The shaft carries a robot's arm and takes its torque from a friction clutch. All distances run inward from the face where the arm's hub sits.

1. Hub: 44 mm across, 12 mm pilot 2.5 mm long, four M5 screws on a 30 mm circle.
2. Two 6002 bearings (15 mm bore) at 13 to 22 and 34 to 43 mm. The housing round them starts at 10 mm, with a 27 mm opening. Spacers on the shaft fill 22 to 34 and 43 to 55 mm.
3. Clutch plates that must turn with the shaft, between 55 and 76 mm. A gear between them turns freely on it.
4. An M15 × 1 nut at 80 to 85 mm clamps the stack with 600 N.
5. An encoder board at 91 mm reads a magnet, 6 × 3 mm, in the shaft's end. No magnetic material may surround it.
6. Loads: 6 N m of torque; 27 N m of bending from a pull on the hand.

200 a year, indoors.

The encoder rules out ordinary steel, and the bending asks for strength, so the shaft is turned from 7075-T6 aluminium. At the outer bearing its 15 mm diameter sees 27,000 / 331 = 82 MPa, far below yield.

One piece combines flange and shaft. The flange is 44 mm across and 8 mm thick, enough for M5 threads, with a 12 mm recess for the hub's pilot. A 19.5 mm collar behind it stops the outer bearing's inner ring and keeps the flange 2 mm clear of the housing.

Two flats, 12 mm apart, run from the inner end to 53 mm from the face. They drive both clutch plates, and the plates slide on over the thread. Even a round 12 mm core would see only 18 MPa at 6 N m.

The shaft ends at 88 mm, 3 mm short of the board, with a 6.1 mm pocket for the magnet.

The part in build123d (millimetres):

```python
"""Shoulder shaft. M15 x 1 at its inner end; two flats drive the clutch plates. It is not magnetic, for the encoder's sake.
z runs outward from the robot's middle: the face for the arm's hub is at z = 176, and the inner end at z = 88."""

import math
from build123d import *

SIDES = (1, -1)
ON, UNDER = (Align.CENTER, Align.CENTER, Align.MIN), (Align.CENTER, Align.CENTER, Align.MAX)


def sin(angle):
    return math.sin(math.radians(angle))


def cos(angle):
    return math.cos(math.radians(angle))


def ring(d, count=4, start=45, centre=(0, 0)):
    return [(centre[0] + d / 2 * cos(start + k * 360 / count), centre[1] + d / 2 * sin(start + k * 360 / count)) for k in range(count)]


SHOULDER_BEARING, SPACER_L = (15, 32, 9), 12  # 6002
OUTER_BEARING_X = 154
INNER_BEARING_X = OUTER_BEARING_X - SPACER_L - SHOULDER_BEARING[2]
CLUTCH_T = 4
CLUTCH_X = INNER_BEARING_X - SPACER_L - CLUTCH_T
SHAFT_END = 88
SHAFT_FLAT = 6
FLANGE_X = 176
FLANGE_D = 44
FLANGE_T = 8
FLANGE_SCREWS = ring(30)
MAGNET_D, MAGNET_T = 6, 3
PILOT_D = 12
SHOULDER_SHAFT = [(0, SHAFT_END), (15, SHAFT_END, 0.8), (15, OUTER_BEARING_X + SHOULDER_BEARING[2]), (19.5, OUTER_BEARING_X + SHOULDER_BEARING[2], 0.3), (19.5, FLANGE_X - FLANGE_T),
                  (FLANGE_D, FLANGE_X - FLANGE_T, 0.5), (FLANGE_D, FLANGE_X, 0.5), (0, FLANGE_X)]


def bore(places, d, depth, above=0):
    """Holes that go down from each place."""
    with Locations(*[place * Pos(0, 0, above) for place in places]):
        Cylinder(d / 2, depth + above, align=UNDER, mode=Mode.SUBTRACT)


def spots(points, z=0, frame=Location(), down=False):
    return [frame * Pos(x, y, z) * Rot(180 * down, 0, 0) for x, y in points]


def outline(points, mode=Mode.ADD):
    """A polygon in the open sketch; a third number rounds that corner."""
    with BuildSketch(mode=Mode.PRIVATE) as shape:
        corners = [p[:2] for p in points]
        turn = sum(a[0] * b[1] - a[1] * b[0] for a, b in zip(corners, corners[1:] + corners[:1]))
        Polygon(*corners[::1 if turn > 0 else -1], align=None)
        for x, y, r in (p for p in points if len(p) > 2):
            fillet(shape.vertices().sort_by_distance((x, y, 0))[0], r)
    add(shape.sketch, mode=mode)


def chamfered(rows):
    """A turned outline with its chamfers worked out."""
    out = []
    for before, (d, z, *size), after in zip(rows[-1:] + rows, rows, rows[1:] + rows[:1]):
        for other in (before, after) if size else ():
            way = Vector((other[0] - d) / 2, other[1] - z).normalized() * size[0]
            out.append((d + 2 * way.X, z + way.Y))
        out += [] if size else [(d, z)]
    return out


def turn(rows, mode=Mode.ADD):
    with BuildSketch(Plane.XZ) as half:
        outline([(d / 2, z) for d, z in chamfered(rows)])
    revolve(half.sketch, Axis.Z, mode=mode)


FLAT_END = CLUTCH_X + CLUTCH_T + 2


def cut_flats(half, low, high):
    with Locations(*[(side * (half + 3), 0, low) for side in SIDES]):
        Box(6, 30, high - low, align=ON, mode=Mode.SUBTRACT)


with BuildPart() as shaft:
    turn(SHOULDER_SHAFT)
    cut_flats(SHAFT_FLAT, SHAFT_END, FLAT_END)
    bore(spots(FLANGE_SCREWS, FLANGE_X), 5, FLANGE_T)
    bore([Pos(0, 0, FLANGE_X)], PILOT_D, 3)
    bore(spots([(0, 0)], SHAFT_END, down=True), MAGNET_D + 0.1, MAGNET_T)

result = shaft.part
```
